This crown joins the steerer of a dirt bike's fork to its two legs, just under the head tube. Datum: the steering axis and the flat seat of the lower bearing race.

- Two leg tubes, 43 mm in diameter, run parallel to the axis, 77.5 mm to each side and 12 mm ahead. They must be gripped firmly, yet come out for service.
- The steerer enters from below for good. It is 30.06 mm in diameter in the crown, above a flange 34 mm across and 3 mm thick whose top lies 16.5 mm below the datum.
- A mudguard is held from below by three M6 screws on faces 24.5 mm below the datum: two 24 mm ahead and 24 mm to each side, one 25 mm behind on the centre line.
- In the hardest braking the tubes push rearward with 4.5 kN and 2.5 kN.
- Mud, stones and hosing.
- 4,000 a year.

The load is high and the shape is broad and branched, so I forge it in 6061-T6, with 3° of draft from one parting plane, then machine and anodise it. At 4,000 a year the dies are worth having.

Each tube sits in a bore 40 mm tall, so 4.5 kN presses on it at only 4,500 / (43 × 40) = 2.6 MPa. A 2 mm slit at the rear of each bore is drawn shut by two M6 screws, 20 mm apart in height. They pass 28 mm from the tube's axis, which leaves about 3 mm of metal between screw hole and bore.

The steerer's bore is 30.00 mm, an interference of 0.06 mm over 16.5 mm of length, and the flange stops it from below. Chamfers lead tubes and steerer in.

Two deep pockets in the underside take metal out between steerer and legs. Round bosses carry the mudguard threads. The forging also has a raised steering stop and a tapped M6 pad at the front.

CAD program (FreeCAD, mm):

```python
"""Lower crown. The origin lies in the parting plane, midway between the leg tubes: 17 mm below the race's seat and 12 mm ahead of the steering axis. The front is -y, up is +z."""

import FreeCAD as App
import Part
from FreeCAD import Vector
from math import cos, degrees, radians, sin, tan

LEG_X = 77.5
TUBE_D = 43
DRAFT = 3
STOCK = 1
SLIT = 2
CHAMFER = 0.5
PITCH = {3: 0.5, 4: 0.7, 5: 0.8, 6: 1, 10: 1}
LOWER_THREAD = 46
BOSS_THREAD = 12
PAD_THREAD = 9
RACE_D = 30
STEERER_Y = 12
LOWER_TOP = 13
LOWER_BOTTOM = -27
LOWER_RING_R = 26
LIP_D = 47.5
RACE_Z, RACE_FACE_D, BRIDGE_Z, FLANGE_D, FLANGE_H = 17, 42, -2.5, 34, 3
MUDGUARD_HOLES, MUDGUARD_Z = [(-24, -12), (24, -12), (0, 37)], -7.5
PAD_Y, PAD_Z, PAD_W = -17, 6, 13
LOWER_PINCH_ANGLE, LOWER_PINCH_R, LOWER_SEAT, LOWER_PINCH_ZS = 15, 28, 25, (3, -17)
SEAT_CUTTER = 11.113
SEAT_RUN = 5.5
UP = Vector(0, 0, 1)


def drilled(d, depth):
    """A drilled hole from the origin down, with its point."""
    point = Part.makeCone(0, d / 2, 0.3 * d, Vector(0, 0, -depth - 0.3 * d))
    return Part.makeCylinder(d / 2, depth, Vector(0, 0, -depth)).fuse(point)


def tapped(d, depth):
    return drilled(d - PITCH[d], depth + 2 * PITCH[d]).fuse(Part.makeCylinder(d / 2, depth, Vector(0, 0, -depth)))


def lead_in(d):
    """The chamfer at the mouth of a bore that runs up from the origin."""
    return Part.makeCone(d / 2 + CHAMFER, d / 2, CHAMFER)


def shifted(*at):
    return App.Placement(Vector(*at), App.Rotation())


def facing(at, normal):
    return App.Placement(Vector(*at), App.Rotation(UP, Vector(*normal)))


def copies(tool, places):
    """A tool repeated at points or locations."""
    shapes = []
    for p in places:
        place = p if isinstance(p, App.Placement) else shifted(*p)
        shape = tool.copy()
        shape.Placement = place.multiply(shape.Placement)
        shapes.append(shape)
    return shapes


def outline_face(outline):
    """The face within an outline, whose parts are lines (start, end) and arcs (start, middle, end)."""
    edges = [(Part.Arc(*part) if len(part) == 3 else Part.LineSegment(*part)).toShape() for part in outline]
    return Part.Face(Part.Wire(edges))


def rounded(points, r):
    points = [Vector(*p) for p in points]
    corners = []
    for i, p in enumerate(points):
        u = (points[i - 1] - p).normalize()
        v = (points[(i + 1) % len(points)] - p).normalize()
        half = u.getAngle(v) / 2
        run = r / tan(half)
        corners.append((p + u * run, p + (u + v).normalize() * (r / sin(half) - r), p + v * run))
    outline = []
    for a, b in zip(corners, corners[1:] + corners[:1]):
        outline += [a, (a[-1], b[0])]
    return outline


def away(side, p):
    """How far a point lies outside a side, and which way is out. A side is a line (start, end) or a circle (centre, radius)."""
    a, b = side
    if isinstance(b, Vector):
        out = (b - a).cross(UP).normalize()
        return (p - a).dot(out), out
    out = p - a
    distance = out.Length - b
    return distance, out.normalize()


def blend(one, other, r, near):
    """The arc between two sides, its centre found from a point nearby. It fills a hollow corner, or with r < 0 rounds an outer one."""
    centre = Vector(*near)
    for _ in range(20):
        d, m = away(one, centre)
        e, n = away(other, centre)
        f, g = r - d, r - e
        k = m.x * n.y - m.y * n.x
        centre = centre + Vector((f * n.y - g * m.y) / k, (g * m.x - f * n.x) / k, 0)
    return centre - m * r, centre - (m + n).normalize() * r, centre - n * r


def both_sides(half):
    return [*half, *[(-x, y) for x, y in half[::-1]]]


def tapered(plan, height, angle):
    """A plan of tangent lines and arcs drawn up with draft, wall by wall."""
    up, inset = Vector(0, 0, height), height * tan(radians(angle))
    walls, rim = [], []
    for part in plan:
        a, b = part[0], part[-1]
        if len(part) == 3:
            m = part[1]
            arc = Part.Arc(a, m, b).toShape()
            c, radius = arc.Curve.Center, arc.Curve.Radius
            axis = (m - a).cross(b - m)
            shift = (inset if axis.z > 0 else -inset) / radius
            top = tuple(p + (c - p) * shift + up for p in part)
            walls.append(Part.LineSegment(a, top[0]).toShape().revolve(c, axis, degrees(arc.Length / radius)))
        else:
            lean = up + UP.cross(b - a).normalize() * inset
            top = (a + lean, b + lean)
            walls.append(Part.Face(Part.makePolygon([a, b, b + lean, a + lean, a])))
        rim.append(top)
    return Part.makeSolid(Part.makeShell([outline_face(plan), outline_face(rim), *walls]))


def drafted(plan, up, down, r=0, side=None, angle=DRAFT):
    """A plan drawn up and down from its parting with draft, trimmed to a side view, its rims rounded."""
    if side is None:
        trim = Part.makeBox(400, 200, up + down, Vector(-200, -100, -down))
    else:
        trim = outline_face(side).extrude(Vector(0, 0, 200))
        trim = trim.translated(Vector(0, 0, -100)).rotated(Vector(0, 0, 0), Vector(1, 0, 0), 90)
    half = tapered(plan, max(up, down), angle)
    body = half.fuse(half.mirror(Vector(0, 0, 0), UP)).removeSplitter()
    body = body.common(trim).removeSplitter()
    if r:
        walls, caps = [], []
        for f in body.Faces:
            u0, u1, v0, v1 = f.ParameterRange
            normal = f.normalAt((u0 + u1) / 2, (v0 + v1) / 2)
            (walls if abs(normal.z) < 0.1 else caps).extend(f.Edges)
        body = body.makeFillet(r, [e for e in walls if any(e.isSame(c) for c in caps)])
    return body


def boss(d, z0, z1, r=1.5):
    """A round forged boss, widest at the parting."""
    slope = tan(radians(DRAFT))
    lower = Part.makeCone(d / 2 + z0 * slope, d / 2, -z0, Vector(0, 0, z0))
    body = lower.fuse(Part.makeCone(d / 2, d / 2 - z1 * slope, z1))
    rims = [e for e in body.Edges if min(abs(e.CenterOfMass.z - z) for z in (z0, z1)) < 0.001]
    return body.makeFillet(r, rims)


def pinch(centre, heading, r, hand):
    """Where a pinch screw crosses the slit that leaves a bore along heading: x runs along the slit, z toward the screw's head."""
    out = Vector(cos(radians(heading)), sin(radians(heading)), 0)
    normal = Vector(-out.y, out.x, 0) * hand
    return App.Placement(Vector(*centre) + out * r, App.Rotation(out, normal.cross(out), normal, "ZXY"))


LOWER_PINCHES = [pinch((s * LEG_X, 0), 90 - s * LOWER_PINCH_ANGLE, LOWER_PINCH_R, s) for s in (-1, 1)]
LOWER_SCREWS = [shifted(0, 0, z).multiply(p).multiply(shifted(0, 0, LOWER_SEAT)) for p in LOWER_PINCHES for z in LOWER_PINCH_ZS]
LEGS, STEERER_AT = [(-LEG_X, 0), (LEG_X, 0)], (0, STEERER_Y)
LOWER_MOUTHS = [*[((*at, LOWER_BOTTOM), TUBE_D) for at in LEGS], ((*STEERER_AT, BRIDGE_Z + FLANGE_H), RACE_D)]
PAD = facing((0, PAD_Y - 1, PAD_Z), (0, -1, 0))


def lower_crown_plan():
    turned = App.Placement(Vector(LEG_X, 0, 0), App.Rotation(UP, -LOWER_PINCH_ANGLE))
    at = turned.multiply(shifted(-5.5, LOWER_PINCH_R - 6, 0))
    ear = [at.multVec(Vector(x, y, 0)) for x, y in both_sides([(21.5, -14), (21.5, 14)])]

    # the right half, from the middle of the front round to the rear mudguard hole
    sides = [
        (Vector(-24, -13, 0), Vector(24, -13, 0)),
        (Vector(*MUDGUARD_HOLES[1]), 7.5),
        (Vector(24, -13, 0), Vector(LEG_X, -19, 0)),
        (Vector(LEG_X, 0, 0), LOWER_RING_R),
        (ear[0], ear[1]),
        (ear[1], ear[2]),
        (ear[2], ear[3]),
        (Vector(LEG_X, 21, 0), Vector(15, 24, 0)),
        (Vector(*STEERER_AT), 22),
        (Vector(*MUDGUARD_HOLES[2]), 7.5),
    ]
    corners = [
        (3, (14, -16)),
        (3, (33, -17)),
        (12, (52, -28)),
        (3, (101, 16)),
        (-4, (97, 28)),
        (-4, (64, 37)),
        (3, (53, 25)),
        (3, (20, 27)),
        (3, (10, 35)),
    ]
    arcs = [blend(a, b, r, near) for a, b, (r, near) in zip(sides, sides[1:], corners)]
    half = arcs[:1]
    for (start, end), arc in zip(sides[1:-1], arcs[1:]):
        a, b = half[-1][-1], arc[0]
        if isinstance(end, Vector):
            half.append((a, b))
        else:
            half.append((a, start + (b - a).cross(UP).normalize() * end, b))
        half.append(arc)

    other = [tuple(Vector(-p.x, p.y, 0) for p in part[::-1]) for part in half[::-1]]
    rear = (half[-1][-1], sides[-1][0] + Vector(0, 7.5, 0), other[0][0])
    return [*half, rear, *other, (other[-1][-1], half[0][0])]


def lower_crown_forging():
    side = rounded(both_sides([(30, BRIDGE_Z), (50, -16), (54, LOWER_BOTTOM + 2.5), (115, LOWER_BOTTOM + 2.5), (115, LOWER_TOP - 1.5), (54, LOWER_TOP - 1.5), (21, RACE_Z - 1)]), 4)
    body = drafted(lower_crown_plan(), RACE_Z, -LOWER_BOTTOM, 1.5, side)
    body = body.fuse(copies(boss(LIP_D + 2, LOWER_BOTTOM, LOWER_TOP, 1), LEGS))
    body = body.fuse(copies(boss(40, -1, RACE_Z + STOCK, 1), [STEERER_AT]))
    body = body.fuse(copies(boss(14, MUDGUARD_Z, 2, 1), MUDGUARD_HOLES))

    # steering stop
    body = body.fuse(drafted(rounded([(-48, 8), (27, 8), (27, 20), (-48, 19)], 4), RACE_Z, 2, 1.2))

    # square pad
    pad = drafted(rounded(both_sides([(PAD_W / 2 + 0.5, -4), (PAD_W / 2 + 0.5, 4)]), 2.5), PAD_W - 0.5, 1.5, 1.2)
    body = body.fuse(copies(pad, [(0, PAD_Y + 3, PAD_Z - PAD_W / 2 + 0.5)]))

    # side lugs
    lug_side = rounded(both_sides([(2, -19), (8, -13), (8, 0.5), (2, 3.5)]), 3)
    lug = drafted(rounded(both_sides([(6.5, -9), (6.5, 9)]), 4), 4, 20, 1.2, lug_side)
    body = body.fuse(copies(lug, [(s * (LEG_X + LOWER_RING_R - 2.5), 0) for s in (-1, 1)])).removeSplitter()

    # pockets
    pocket = drafted(rounded(both_sides([(9.5, -11), (9.5, 11)]), 6), 27, 5, 3, angle=5)
    return body.cut(copies(pocket, [(s * 39, 4, -22) for s in (-1, 1)]))


crown = lower_crown_forging()

# bores
crown = crown.cut([Part.makeCylinder(TUBE_D / 2, 60, Vector(*at, -30)) for at in LEGS])
crown = crown.cut(Part.makeCylinder(RACE_D / 2, 60, Vector(*STEERER_AT, -30)))
crown = crown.cut(Part.makeCylinder(RACE_FACE_D / 2, 5, Vector(*STEERER_AT, RACE_Z)))
crown = crown.cut(Part.makeCylinder(FLANGE_D / 2 + 0.25, 10, Vector(*STEERER_AT, BRIDGE_Z + FLANGE_H - 10)))
for mouth, d in LOWER_MOUTHS:
    crown = crown.cut(copies(lead_in(d), [mouth]))

# threads
crown = crown.cut(copies(tapped(6, BOSS_THREAD), [facing((x, y, MUDGUARD_Z), (0, 0, -1)) for x, y in MUDGUARD_HOLES]))
crown = crown.cut(copies(tapped(6, PAD_THREAD), [PAD]))

# pinch screws, their slits and seats
crown = crown.cut(copies(drilled(6.6, LOWER_SEAT - SLIT / 2), LOWER_SCREWS))
crown = crown.cut(copies(tapped(6, LOWER_THREAD), LOWER_SCREWS))
crown = crown.cut(copies(Part.makeBox(20, 80, SLIT, Vector(-10, -40, -SLIT / 2)), LOWER_PINCHES))
seat = Part.makeBox(20, 80, SEAT_CUTTER, Vector(-SEAT_RUN, -40, LOWER_SEAT))
seat = seat.fuse(Part.makeCylinder(SEAT_CUTTER / 2, 80, Vector(-SEAT_RUN, -40, LOWER_SEAT + SEAT_CUTTER / 2), Vector(0, 1, 0)))
crown = crown.cut(copies(seat.removeSplitter(), LOWER_PINCHES))

result = crown.removeSplitter()
Part.show(result)
```
